A walking robot's only stop is a rocker switch behind its electronics box. It must face up, so that a finger presses the robot onto the floor. Design the housing that holds it.

The datum is on the deck, under the switch's middle. The snap-in switch wants a panel 2 mm thick with a 28 x 11 mm cut-out, long side across the robot; its bezel is 30.5 x 13.5 mm. With its plugs on, it reaches 30 mm below the panel's top face. The plugs extend from 4.5 mm behind the datum to 10.5 mm in front, and their wires leave forward, toward the box.

The box's wall is 13 mm ahead, and the deck ends 12 mm behind. Two tapping screws, 2.9 x 13 mm, come up through the 5 mm deck, 19 mm to each side. Allow for a 20 N press. 25 a year.

At 25 a year a hollow shape like this is a printing job, and PETG is tough enough to take repeated presses and the switch's snap arms.

It is a hood, 34 x 18 mm and 31 mm high, open below and toward the box. The plugs reach 30 mm down, so they hang 1 mm above the deck, and the wires go straight out through the open front. The top is 2 mm thick, as the switch's barbs need, and the walls are 1.6 mm.

The screws lie outside the hood. Each gets a round boss, 7 mm across, that runs up the full height and stiffens the end wall. Its pilot hole is 2.4 mm wide and 11 mm deep; the screw enters 8 mm.

It is printed standing on its top. The walls then rise from a flat plate without support, and the bezel seats on the smooth face from the bed.

The model, in CadQuery:

```python
"""Switch pod. A hood that is open below and toward the box; the switch snaps into its top."""

import cadquery as cq

POD = (34, 18, 31)
POD_WALL = 1.6
POD_TOP = 2
POD_R = 2
POD_BOSS, POD_BOSS_PITCH, POD_PILOT, POD_PILOT_L = 7, 38, 2.4, 11
SWITCH_CUTOUT = (28, 11)
BOTTOM = (True, True, False)

length, width, height = POD
bosses = cq.Workplane("XY").rarray(POD_BOSS_PITCH, 1, 2, 1).circle(POD_BOSS / 2).extrude(height)
cavity = (
    cq.Workplane("XY")
    .box(length - 2 * POD_WALL, width, height - POD_TOP, centered=BOTTOM)
    .translate((0, -POD_WALL, 0))
)
cutout = cq.Workplane("XY").box(*SWITCH_CUTOUT, height, centered=BOTTOM)
pilots = cq.Workplane("XY").rarray(POD_BOSS_PITCH, 1, 2, 1).circle(POD_PILOT / 2).extrude(POD_PILOT_L)

pod = (
    cq.Workplane("XY")
    .box(length, width, height, centered=BOTTOM)
    .edges("|Z")
    .fillet(POD_R)
    .union(bosses)
    .cut(cavity)
    .cut(cutout)
    .cut(pilots)
)

result = pod
```
